Design the piece that holds the top edge of a slatted aluminium panel to a steel beam over a garage door. Five are spread along each door, 20,000 a year.

1. The beam is 80 x 40 x 2 mm tube with 4 mm outside corners. Datum: its front face and its top.
2. The panel's top edge is a hook that opens downward, with an inside radius of 2.2 mm. Its axis lies 5.5 mm in front of the beam's face and 4 mm above its top. The hook's rear tip comes down to just below the axis.
3. The panel is lowered on from above and must slide lengthwise by 2 mm as it warms.
4. Between panel and beam there is 3.3 mm of room 10 mm below the hook's axis, and 6.7 mm at 26 mm below it.
5. Each piece carries 30 N down and 100 N forward.
6. It stays outdoors, behind the panel.

The panel needs something round to hang on and slide along, reached from below the hook's tip. An extrusion gives that shape directly, so the hanger is 6063 aluminium, sawn 40 mm wide and drilled once.

Its bead has a radius of 1.9 mm, which leaves 0.3 mm of play in the hook. A neck 1.26 mm thick at its thinnest passes under the tip. With 100 N forward at 2.7 mm and 30 N down at 1.9 mm, it sees about 31 MPa.

Behind the neck, a ledge rests on top of the beam. It sets the height without measuring and takes the weight. A leg 2.4 mm thick runs down the beam's face, within the 3.3 mm gap. Its 5 mm hole for a blind rivet is 26 mm below the hook's axis, where the gap has widened enough for the rivet's head.

The leg, not the neck, sets the thickness. The forward pull lifts the ledge off the beam, so the leg bends about the rivet: 100 N at 26 mm and 30 N at 4.3 mm make 2,730 N mm. Across the hole, where 35 mm of width is left, that is about 81 MPa, and 6063-T6 yields at about 170 MPa. A leg of 1.6 mm would see about 184 MPa there and stay bent. The 2.4 mm leg leaves 0.9 mm to the panel. With the beam's wall it gives the rivet 4.4 mm to grip, which takes a 4.8 x 10.

The model, in CadQuery:

```python
"""Fascia hanger."""

import cadquery as cq
from math import asin, atan2, cos, degrees, dist, radians, sin

HEIGHT = 2345
POST_H = 2654
PITCH = 77
WALL = 1.3  # the extruded, double-walled kind of slat
BEAD = 1.9
POCKET = 4.2
HEEL = POCKET + WALL  # the slat's back
FASCIA = [HEIGHT + 5 + PITCH * k for k in range(4)]
HANGER_W = 40
HANGER_T = 2.4  # the leg bends about its rivet
HANGER_RIVET = 26
HANGER_Z = FASCIA[-1] + PITCH
CLEAR = 5


def polar(r, angle, about=(0, 0)):
    return about[0] + r * cos(radians(angle)), about[1] + r * sin(radians(angle))


def belt(rounds):
    """The outline that runs anticlockwise from round to round: (x, y, radius), negative if hollow."""
    runs = []
    for (*a, ra), (*b, rb) in zip(rounds, rounds[1:] + rounds[:1]):
        way = degrees(atan2(b[1] - a[1], b[0] - a[0]) - asin(round((rb - ra) / dist(a, b), 9)))
        runs.append((polar(ra, way - 90, a), polar(rb, way - 90, b)))
    section = cq.Workplane("YZ").moveTo(*runs[0][0])
    for (start, end), following in zip(runs, runs[1:] + runs[:1]):
        if dist(start, end) > 0.001:
            section = section.lineTo(*end)
        section = section.tangentArcPoint(following[0], relative=False)
    return section.close()


TROUGH, TROUGH_R = polar((BEAD + POCKET) / 2, -22), (POCKET - BEAD) / 2


def hanger_section():
    """Drawn about its bead; the ledge lies on the header, the leg on the header's face."""
    r, ledge = HANGER_T / 2, POST_H - HANGER_Z
    return belt([(0, 0, BEAD), (HEEL - HANGER_T - 1, ledge - 0.7, -1), (HEEL - r, -HANGER_RIVET - 7, r), (HEEL + 0.4, ledge - 0.4, -0.4),
                 (HEEL + 8, ledge + r, r), (*TROUGH, -TROUGH_R)])


rivet_hole = (
    cq.Workplane("XZ", origin=(0, HEEL, -HANGER_RIVET))
    .circle(CLEAR / 2)
    .extrude(2 * HANGER_T, both=True)
)
hanger = hanger_section().extrude(HANGER_W / 2, both=True).cut(rivet_hole)

result = hanger
```
